Design the front grip piece for a corkscrew handle that guests see at the table. It should look natural and feel warm.

It lies on a flat steel plate. From the lever pivot, x toward the tail and y toward the back, the plate's back edge is at y = 17.6 at x = 45, 13.9 at x = 73 and 15 at x = 88. Its lower edge is at 2.7 at x = 47 and 4.6 at x = 74, and it ends at x = 113.

Two brass pins, 2.5 mm with 3.1 mm peened heads, pass through at (47.3, 10.7) and (96.1, 4.1) and must finish flush. Closed levers lie beside the grip, their outer faces 4.05 mm above the plate. They fill y below 4.2 as far as x = 37, y below 3.4 to x = 40, and y below 1.3 beyond. Ahead of x = 28 the plate must stay bare for them.

It is rinsed and wiped, never soaked. The whole tool may weigh 90 g, so keep this light. We make 100,000 a year.

Warm, natural and light points to wood, and I choose mahogany, oiled, with its grain along the length. The underside is flat for gluing to the plate.

The top is 4.05 mm up, level with the closed levers, so neither stands proud of the other in a pocket. From the foot the sides rise as a quarter ellipse. That gives the palm a round edge, and because the curve starts upright there is no feather edge to chip at the glue line. A router can drill, profile and crown the piece in one holding, and sanding finishes it.

The foot follows the plate's back and tail and starts at x = 28.7. Its front end slopes back and its lower corner is well rounded, which keeps it off the levers. The pin holes are 2.6 mm with 90° countersinks 3.1 mm wide, so the brass heads fill them and can be sanded flush.

The model, in FreeCAD:

```python
"""Front scale."""

from math import cos, radians, sin

import FreeCAD as App
import Part
from FreeCAD import Vector

CORE_T = 2.5
LINER_T = 1.2
MID = 6.5  # half the handle
STEEL = CORE_T / 2 + LINER_T
SCALE_T = MID - STEEL
BRASS_PINS, BRASS_HEAD = [(47.3, 10.7), (96.1, 4.1)], 3.1
BRASS_HOLE = 2.6
BACK = [(47.5, 18.6, 70), (73.5, 13, 55), (88, 15.1, 2)]
TAIL = [(100.5, 8.6, 100), (113.2, -1.1, 0.8), (113.2, -2.6, 0.8), (94, -2.1, 10)]
BELLY = [(74, 6.4, 45), (47, 2.1, 60)]
SCALE_FOOT = [(28.7, 16.2, 0.5), *BACK, *TAIL, BELLY[0], (49, 2.5, 35), (33.2, 4.7, 13)]
SCALE_TOP = [(35.5, 12.6, 0.5), (47.5, 13, 40), (73.5, 10.2, 40), (86, 9.4, 8), (96, 6.3, 30), (103, 2.2, 0.4), (103, 1.4, 0.4), (95, 2, 10), (74, 8.9, 45), (49, 8.2, 30), (38, 9, 4)]
CROWN = [0, 25, 50, 70, 90]  # stations on the quarter ellipse that rises from a scale's foot to its top


def outline(corners, z):
    """The wire within corners (x, y, radius) at height z."""
    points = [Vector(x, y, z) for x, y, _ in corners]
    arcs = []
    for i, (_, _, radius) in enumerate(corners):
        corner = points[i]
        back = (points[i - 1] - corner).normalize()
        ahead = (points[(i + 1) % len(points)] - corner).normalize()
        half = back.getAngle(ahead) / 2
        reach = radius * cos(half) / sin(half)
        start = corner + back * reach
        middle = corner + (back + ahead).normalize() * (radius / sin(half) - radius)
        end = corner + ahead * reach
        arcs.append((start, middle, end))
    edges = []
    for i, (start, middle, end) in enumerate(arcs):
        following = arcs[(i + 1) % len(arcs)][0]
        edges.append(Part.Arc(start, middle, end).toShape())
        edges.append(Part.LineSegment(end, following).toShape())
    return Part.Wire(edges)


def scale_section(angle):
    share = 1 - cos(radians(angle))
    corners = [tuple(a + (b - a) * share for a, b in zip(foot, top)) for foot, top in zip(SCALE_FOOT, SCALE_TOP)]
    return outline(corners, SCALE_T * sin(radians(angle)))


wood = Part.makeLoft([scale_section(angle) for angle in CROWN], True, False, False, 8)

result = wood
for x, y in BRASS_PINS:
    hole = Part.makeCylinder(BRASS_HOLE / 2, SCALE_T, Vector(x, y, 0))
    head = Part.makeCone(0, BRASS_HEAD / 2, BRASS_HEAD / 2, Vector(x, y, SCALE_T - BRASS_HEAD / 2))
    result = result.cut(hole).cut(head)

Part.show(result)
```
